The rail is the backbone of a sprint starting block. Two pedals hook onto its walls, one on each side, and can be moved along it.

Datum: front end, underside, centreline.
- Each pedal hangs on two 10 mm bushings, 36 mm apart, with centres 29 mm up. The foremost bushing sits at 55 mm.
- Each wall runs between pedal faces 23 and 28 mm from the centreline.
- A pedal's heel is 90 mm behind its front bushing and must stay ahead of 710 mm. Travel: at least 450 mm.
- M8 screws at 10, 34, 744 and 778 mm hold ground plates underneath. Between the plates the rail is unsupported.
- A scale 38 mm wide lies flat inside, from 47 to 702 mm.
- One pedal pushes rearward with 2.5 kN, 69 mm outboard of the wall. At steep settings it also tries to lift its bushings out.
- Fore and aft play: 0.5 mm at most.
- Outdoor use; 2,000 a year.

The pedals need two walls and the scale needs a floor, so the rail is an open channel of 4 mm S355, laser cut, folded, polished and chromed. At 55 mm wide its walls have 0.5 mm of play on each face, and the floor stays flat for 39 mm between the folds.

The notches slant 25°, down and rearward. A 2.5 kN thrust then also holds the bushings down with 2.5 x tan 25° = 1.2 kN. A width of 10.3 mm gives 0.33 mm of fore and aft play.

That hold-down bends the rail upward. Midway between the inner screws, 710 mm apart, it makes 207 N·m. Under a notch 24 mm of height remains, with a section modulus of about 1,120 mm³, so the stress is about 185 MPa before the twist and the thrust itself are added.

There are 18 notches a wall. The heel limit leaves 16 positions over 540 mm. Tooth corners are rounded to 1.5 mm.

CAD program (FreeCAD, mm):

```python
"""Rail. x runs from its front end, and z from the track under the 6 mm ground plates, so the rail's underside is at z = 6."""

import FreeCAD as App
import Part
from FreeCAD import Vector

WALL = 4
PLATE = 6
RAIL_L, RAIL_W, RAIL_H, RAIL_CORNER = 793, 55, 41, 3
NOTCHES, PITCH, NOTCH_W, NOTCH_SLANT, TOOTH_R = 18, 36, 10.3, 25, 1.5  # the rear flanks overhang, and hold a pushed pedal down
SEAT_X, SEAT_Z = 55, 35  # where a bushing lies on the bottom of the first notch
FRONT_SCREWS = (10, 34)
REAR_SCREWS = (744, 778)
SCREW_HOLE = 9
BUSH_D = 10


def rounded_block(length, width, height, radius):
    """A block along x, with its two long bottom edges rounded."""
    block = Part.makeBox(length, width, height, Vector(0, -width / 2, 0))
    edges = [e for e in block.Edges if e.BoundBox.ZMax < 0.01 and e.BoundBox.YLength < 0.01]
    return block.makeFillet(radius, edges)


def channel(length, width, height, thickness):
    """A folded channel along x, lying on its back."""
    inside = rounded_block(length, width - 2 * thickness, height, thickness)
    outside = rounded_block(length, width, height, 2 * thickness)
    return outside.cut(inside.translated(Vector(0, 0, thickness)))


def top_edges(shape):
    """The edges that run across the top of the rail's walls."""
    return [
        e for e in shape.Edges
        if e.BoundBox.ZMin > PLATE + RAIL_H - 0.01 and e.BoundBox.XLength < 0.01
    ]


# one notch, upright around the axis of its bushing, then slanted
r = NOTCH_W / 2
bottom = -BUSH_D / 2
left = Vector(-r, -RAIL_W, bottom + r)
right = Vector(r, -RAIL_W, bottom + r)
arc = Part.Arc(left, Vector(0, -RAIL_W, bottom), right).toShape()
sides = Part.makePolygon([right, Vector(r, -RAIL_W, RAIL_H), Vector(-r, -RAIL_W, RAIL_H), left])
notch = Part.Face(Part.Wire([arc] + sides.Edges)).extrude(Vector(0, 2 * RAIL_W, 0))
notch = notch.rotated(Vector(0, 0, 0), Vector(0, 1, 0), -NOTCH_SLANT)
notches = [notch.translated(Vector(SEAT_X + k * PITCH, 0, SEAT_Z)) for k in range(NOTCHES)]

rail = channel(RAIL_L, RAIL_W, RAIL_H, WALL).translated(Vector(0, 0, PLATE))
rail = rail.makeFillet(RAIL_CORNER, top_edges(rail))
rail = rail.cut(notches)

# the teeth, without the two ends of the rail
teeth = [
    e for e in top_edges(rail)
    if 2 * RAIL_CORNER < e.BoundBox.XMin < RAIL_L - 2 * RAIL_CORNER
]
rail = rail.makeFillet(TOOTH_R, teeth)

screw_holes = [
    Part.makeCylinder(SCREW_HOLE / 2, 3 * WALL, Vector(x, 0, PLATE - WALL))
    for x in FRONT_SCREWS + REAR_SCREWS
]
rail = rail.cut(screw_holes)

result = rail
Part.show(result)
```
